In each track frame of a crawler, the front idler slides on two horizontal rails. This part ties the rails together at their rear end and takes the push of the screw that tensions the track. Measure from the point midway between the rails, on their centre line. The rails are 20 mm square steel bars whose outer faces lie 75 mm to each side, against the frame's plates. The M12 tension screw runs parallel to them, 25 mm outboard and 40 mm below. The track's horns pass 72 mm above and below. When the machine reverses at full torque, the idler pushes back on the screw with 4.9 kN. Mud and water reach everything. 80 are needed each year, two for each machine.

The screw pushes off to one side and below the rails, so the plate works as a beam between them. I make it 20 mm thick, which also gives the M12 thread 20 mm to hold in. Across 130 mm between the rails' centres, 4.9 kN bends it with 136 N m. The section through the thread is 88 mm high less the 12 mm hole, and sees 27 MPa. The screw's 40 mm of drop also twists the plate with 196 N m. About 136 of them go to the nearer rail, which gives about 21 MPa of shear beside the lobe.

The body is 149 mm wide, so it slips between the frame's plates, and 60 mm high. Only under the screw does a lobe reach down, to 58 mm, which stays 14 mm clear of the horns. Two notches 20.4 mm high take the rails, with 0.2 mm of play above, below and on the inner side. A laser can cut plate this thick 0.3 mm narrow, and notches of 20 mm would then not let the 20 mm bars in. In 20 mm of plate the play lets a rail lean by 1 mm in 50, so a jig holds both rails parallel while they are welded in.

It is laser-cut from S235 plate, tapped, and zinc plated with its rails.

The part in build123d (millimetres):

```python
"""Guide plate."""

import math
from build123d import *

FRAME_HALF = 75  # from the middle between the rails to each of the frame's plates
RAIL_SIDE = 20
RAIL_PLAY = 0.2  # above, below and inside each rail; a laser can cut plate this thick 0.3 narrow
GUIDE_PLATE = 20
TENSION_AT = (25, -40)
SIDES = (1, -1)  # outboard, inboard


def outline(*corners):
    """A face through corners (x, y); a third number rounds that corner, or bevels it if it is negative."""
    spots, runs = [Vector(c[0], c[1]) for c in corners], []
    for k, corner in enumerate(corners):
        here, size = spots[k], corner[2] if len(corner) > 2 else 0
        back, on = (spots[k - 1] - here).normalized(), (spots[(k + 1) % len(spots)] - here).normalized()
        half = math.acos(max(-1, min(1, back.dot(on)))) / 2
        reach = size / math.tan(half) if size > 0 else -size
        crown = here + (back + on).normalized() * (size / math.sin(half) - size) if size > 0 else None
        runs.append((here + back * reach, crown, here + on * reach))
    edges = []
    for (a, crown, b), following in zip(runs, runs[1:] + runs[:1]):
        if crown is not None:
            edges.append(Edge.make_three_point_arc(a, crown, b))
        elif (b - a).length > 1e-6:
            edges.append(Edge.make_line(a, b))
        if (following[0] - b).length > 1e-6:
            edges.append(Edge.make_line(b, following[0]))
    face = Face(Wire(edges))
    return face if face.normal_at().Z > 0 else -face


def cross_plate(thickness, play, *holes):
    """A plate across the track frame, notched for both rails, with a lobe for the tension screw; x points outward, y up."""
    (u, v), half, high = TENSION_AT, FRAME_HALF - 0.5, 30
    with BuildPart() as plate:
        with BuildSketch():
            add(outline((-half, high, 4), (-half, -high, 4), (u - 45, -high, 10), (u - 18, v - 18, 8), (u + 16, v - 18, 8), (u + 24, -high, 6), (half, -high, 4), (half, high, 4)))
            with Locations(*[(s * FRAME_HALF, 0) for s in SIDES]):
                Rectangle(2 * (RAIL_SIDE + play), RAIL_SIDE + 2 * play, mode=Mode.SUBTRACT)
            for x, y, d in holes:
                with Locations((x, y)):
                    Circle(d / 2, mode=Mode.SUBTRACT)
        extrude(amount=thickness / 2, both=True)
    return plate.part


result = cross_plate(GUIDE_PLATE, RAIL_PLAY, (*TENSION_AT, 12))
```
